A target aircraft's wing passes below its round fuselage, and this fairing closes the space ahead of the wing and on both sides above it, in air at up to 35 kPa of dynamic pressure. In stations aft of the nose and heights from the fuselage axis, the fuselage has a radius of 210 mm, the wing lies at −290 with its root from about 2337 to 3500, and what the fairing covers needs a half-width of 130 and a depth of 350 under the wing. Below −290, a removable pan takes over from 2330 to 3502, a separate tail piece follows at 3502, and a fuselage joint at 1715 must stay free, and the next one, at 3500, must still come apart; 20 are needed a year.

The front swells out of a cylinder in two directions, which rolling can't do, so the fairing is pressed from 2 mm 5052. A forked blank suits it: one nose, and two side walls that run back over the wing.

It starts at station 1736, clear of the front joint, and grows gently towards a depth of 350 mm with a half-width of 135 mm. The bottom is cut away from 2330 for the pan. The side walls end at 3502. Alone they would be too weak: nothing holds them below the lips, and at the rear they hang 155 mm down. A third of the dynamic pressure, 12 kPa, would bend them out by about 16 mm there and put 216 MPa on the sheet, which yields at about 195 MPa. So nine ribs of 4 mm 5052 stand inside each wall, at most 145 mm apart and the last at 3470. They are bonded by their edges, first to the wall and then, with the lips, to the fuselage; the model draws them as one with the wall. Between them the sheet sees 0.012 × 145² / 8 = 31.5 N mm per mm, which is 47 MPa, and bends by 1.3 mm at most. The worst rib, at 3255, takes 0.012 × 145 × 138 = 240 N, 36 mm below the middle of its bond to the fuselage, which is 45 mm long and 4 mm wide. That is 240 × 36 / (4 × 45² / 6) = 6.4 MPa at the bond's ends, and about 7 MPa with the direct pull; a structural epoxy bears over 20 MPa. They reach in to 112 mm from the middle, but only above the wing, where the ailerons' links reach out to 100 mm. The links' screws, at 3175 and 3335, come out between the ribs.

Along the top of each wall a lip lies on the fuselage from 51° to 56° from the bottom. That is 18 mm of land for the bond, and needs no holes in the fuselage. The bond ends at 3480 and the lips lie dry from there on, as they reach 2 mm past the joint at 3500.

The cut-out for the wing stays at least 1 mm off the skin, so the two don't chafe. The wing is swept, and the walls stand about 30 mm outboard of the root's section: a cut-out after that section would begin at 2335 and leave a hole about 19 mm long and up to 11 mm high ahead of the leading edge, into which air is rammed. So it follows the section 115 mm from the middle, just inboard of where the walls meet the leading edge, and begins at 2354; the gap there is about 4 mm at most. It runs out through the walls' rear ends, as one that ended at 3501.2 would leave a spur on each, 0.8 mm wide and 3 mm high. Below −290 the pan's cut-out leaves the same hole: the pan's designer is asked to begin it at 2354 too, and to carry the pan's edge up to −290.5 ahead of it. Outer edges are broken by 0.4 mm along the lips and 0.3 mm at the ends.

CAD program (build123d, mm):

```python
"""Saddle fairing."""

import math
from collections import namedtuple
from functools import cache
from build123d import *

UP = (0, 0, 1)
SIDES = (1, -1)  # port, starboard
BOND = 0.15  # epoxy line
SEAM = 0.5  # gap between neighbouring covers
EDGE_BREAK, LONG_BREAK = 0.3, 0.4  # on pieces too large to tumble, the cut edges that a hand meets are filed; along a span or a lip, and on the pan, a little more
RADIUS = 210
LENGTH = 5700
FOIL = [(0, 0), (0, 0.0042, 0.005), (0.09, 0.0235, 0.45), (0.45, 0.037, 4.2), (1, 0)]  # inside the skin, in chords
Surface = namedtuple("Surface", "chord sweep span skin root hinge flap spars")
WING = Surface(1220, 0.65, 1500, 2, 85, -165, (170, 700), [(-760, -740, 480), (-480, -460, 980), (-204, -184, 1465)])
WING_HEIGHT = -290
WING_EDGE = 3500
SADDLE_WALL, SADDLE_DEPTH, SADDLE_LIP = 2, 350, (51, 56)  # the lip lies on the fuselage between these angles from the bottom
SADDLE_NOSE = [(1736, 210.3, 135), (1850, 226, 135), (2000, 253, 135), (2150, 280, 135), (2300, 311, 135), (2450, 340, 135), (2540, 348.5, 135),
               (2600, SADDLE_DEPTH, 135)]  # station, depth inside, half width
SADDLE_TAIL = [(3320, SADDLE_DEPTH, 135), (3380, 348, 135), (3480, 335, 133), (3620, 312, 122), (3800, 299, 104), (4000, 286, 88), (4200, 265, 72),
               (4330, 240, 68), (4430, 210.3, 68)]
PAN = (2330, 3502)
SADDLE_RIBS, SADDLE_RIB = (*range(2385, 3401, 145), 3470), (112, -150, 4)  # stations, clear of the aileron links' screws; inner edge, top and thickness


def shifted(corners, by):
    """The open outline that runs parallel to the given one, on its left."""
    ways = [(Vector(b[:2]) - Vector(a[:2])).normalized() for a, b in zip(corners, corners[1:])]
    result = []
    for corner, a, b in zip(corners, ways[:1] + ways, ways + ways[-1:]):
        point = Vector(corner[:2]) + Vector(UP).cross(a + b) * (by / (1 + a.dot(b)))
        result.append((point.X, point.Y, *(r - math.copysign(1, a.cross(b).Z) * by for r in corner[2:])))
    return result


def rounded(corners):
    """The edges of an open outline."""
    with BuildLine() as line:
        FilletPolyline([c[:2] for c in corners], radius=[c[2] for c in corners[1:-1]])
    return line.edges()


def polar(radius, angle):
    """The point that lies so many degrees clockwise from the top."""
    return radius * math.sin(math.radians(angle)), radius * math.cos(math.radians(angle))


def block(xs, ys, zs, mode=Mode.ADD):
    with Locations((min(xs), min(ys), min(zs))):
        Box(max(xs) - min(xs), max(ys) - min(ys), max(zs) - min(zs), align=Align.MIN, mode=mode)


def filed(part, edges, steps=1, size=EDGE_BREAK, stroke=60):
    """The sliver that a file takes off an unbroken run of square edges, from end to end, in strokes of so many steps."""
    run, sections = Wire(edges), []
    for k in range(steps + 1):
        point, along = run @ (k / steps), run % (k / steps)
        edge = min(edges, key=lambda e: e.distance_to(point))
        normals = [face.normal_at(point) for face in part.faces() if edge in face.edges()]
        a, b = sorted(normals, key=lambda n: n.cross(normals[0] + normals[1]).dot(along))
        u, v = ((p * p.dot(q) - q).normalized() * size for p, q in ((a, b), (b, a)))
        point += along * size * ((k == steps) - (k == 0))
        sections.append(Wire.make_polygon([point + 2 * u - v, point + 2 * v - u, point - u - v]))
    return Compound([Solid.make_loft(sections[k:k + stroke + 1], steps == 1) for k in range(0, steps, stroke)])


def foil(s, x, grow=0):
    """The upper half of the section inside the skin, at a place along the span."""
    chord = s.chord - s.sweep * x
    return shifted([(chord * (u - 1), *(chord * v for v in rest)) for u, *rest in FOIL], grow)


def profile(s, x, grow=0):
    """The whole section, flat on the XY plane."""
    upper = foil(s, x, grow)
    edges = rounded([*((y, -z, *r) for y, z, *r in upper[:0:-1]), *upper[1:]] if grow else upper)
    closing = [Edge.make_line(upper[-1], (upper[-1][0], -upper[-1][1]))] if grow else [e.mirror(Plane.XZ) for e in edges]
    return Face(Wire([*edges, *closing]))


def saddle_section(station, bottom, half, filled):
    """A section of the saddle: its full shape under the wing, faded towards the fuselage as it gets shallower."""
    seat, (root, lip), steps = RADIUS + BOND, SADDLE_LIP, 12
    meet, slope = Vector(polar(seat, 180 - root)), Vector(polar(1, 90 - root))
    full = Edge.make_bezier(*((k * half, -SADDLE_DEPTH) for k in (0, 0.45, 0.9, 1.05)), (half, 30 - SADDLE_DEPTH), (half, -230), meet - slope * 45, meet)
    share, inner, outer = (bottom - seat) / (SADDLE_DEPTH - seat), [], []
    for t in (i / steps for i in range(steps + 1)):
        inner.append(Vector(polar(seat, 180 - root * t)) * (1 - share) + full.position_at(t) * share)
        way = Vector(polar(seat * math.radians(root), 90 - root * t)) * (1 - share) + full.tangent_at(t) * (full.length * share)
        outer.append(inner[-1] - Vector(UP).cross(way.normalized()) * SADDLE_WALL)
    edges = []
    for points, radius in ((outer, seat + SADDLE_WALL), (inner, seat))[:1 if filled else 2]:
        edges.append(Edge.make_spline([*(Vector(-p.X, p.Y) for p in points[:0:-1]), *points], parameters=list(range(2 * steps + 1))))
        edges += [Edge.make_three_point_arc(*(polar(radius, 180 + side * a) for a in (root, (root + lip) / 2, lip))) for side in SIDES]
    rims = [[polar(radius, 180 + side * lip) for radius in (seat + SADDLE_WALL, seat)] for side in SIDES]
    edges += [Edge.make_line(rims[0][0], rims[1][0])] if filled else [Edge.make_line(*rim) for rim in rims]
    return Plane.XZ.offset(-station) * Face(Wire(edges))


@cache
def saddle_form(filled=False):
    with BuildPart() as form:
        loft([saddle_section(*row, filled) for row in SADDLE_NOSE])
        loft([saddle_section(*row, filled) for row in (SADDLE_NOSE[-1], SADDLE_TAIL[0])], ruled=True)
        loft([saddle_section(*row, filled) for row in SADDLE_TAIL])
    return form.part


def wing_notch():
    """The room for the wing, after its section near the place where the walls meet its leading edge; it runs out through their rear ends."""
    with BuildPart() as notch:
        with BuildSketch(Plane.YZ):
            with Locations((WING_EDGE + 4 * SEAM, WING_HEIGHT)):
                add(profile(WING, WING.root + 30, WING.skin + 2 * SEAM))
        extrude(amount=RADIUS, both=True)
    return notch.part


def saddle_rim(part):
    """What is filed off the outside of a part of the saddle: along both lips, round its ends, and over the wing."""
    box, middle = part.bounding_box(), polar(RADIUS, 180 - SADDLE_LIP[1])[1]
    skins = part.faces().filter_by(lambda f: f.geom_type != GeomType.PLANE and f.area > 2000)
    outside = skins.filter_by(lambda f: f.normal_at().dot(Vector(f.center().X, 0, f.center().Z - middle)) > 0).edges()
    lips = [outside.filter_by(lambda e: e.center().Z > box.max.Z - SADDLE_WALL and side * e.center().X > 0) for side in SIDES]
    ends = [run.edges() for y in (box.min.Y, PAN[0], box.max.Y) for run in Wire.combine(outside.filter_by_position(Axis.Y, y - BOND, y + BOND))]
    notch = part.faces().filter_by(lambda f: f.geom_type != GeomType.BSPLINE and f.normal_at().Z < -0.9 and f.area > 100).edges()
    ends += [run.edges() for run in Wire.combine(edge for edge in outside if edge in notch)]
    return [*(filed(part, lip, size=LONG_BREAK) for lip in lips), filed(part, ends[0], 60, stroke=5), *(filed(part, end, 60) for end in ends[1:])]


def saddle_rib(side, station):
    """A rib between a side wall and the fuselage, clear of the wing. It is bonded in, but drawn as one with the wall, to the middle of its sheet."""
    inner, top, thickness = SADDLE_RIB
    with BuildPart() as rib:
        add(Pos(-side * SADDLE_WALL / 2, 0, 0) * saddle_form(True))
        block((side * inner, side * RADIUS), (station - thickness / 2, station + thickness / 2), (WING_HEIGHT, top), Mode.INTERSECT)
        Cylinder(RADIUS + BOND, 2 * LENGTH, rotation=(90, 0, 0), mode=Mode.SUBTRACT)
        add(Pos(0, 0, SADDLE_WALL) * wing_notch(), mode=Mode.SUBTRACT)
    return rib.part


@cache
def make_saddle_fairing():
    with BuildPart() as saddle:
        add(saddle_form())
        block((-RADIUS, RADIUS), PAN, (-2 * RADIUS, WING_HEIGHT), Mode.SUBTRACT)
        block((-RADIUS, RADIUS), (PAN[1], LENGTH), (-2 * RADIUS, 0), Mode.SUBTRACT)
        add(wing_notch(), mode=Mode.SUBTRACT)
        for sliver in saddle_rim(saddle.part):
            add(sliver, mode=Mode.SUBTRACT)
        add([saddle_rib(side, station) for side in SIDES for station in SADDLE_RIBS])
    return saddle.part


result = make_saddle_fairing()
```
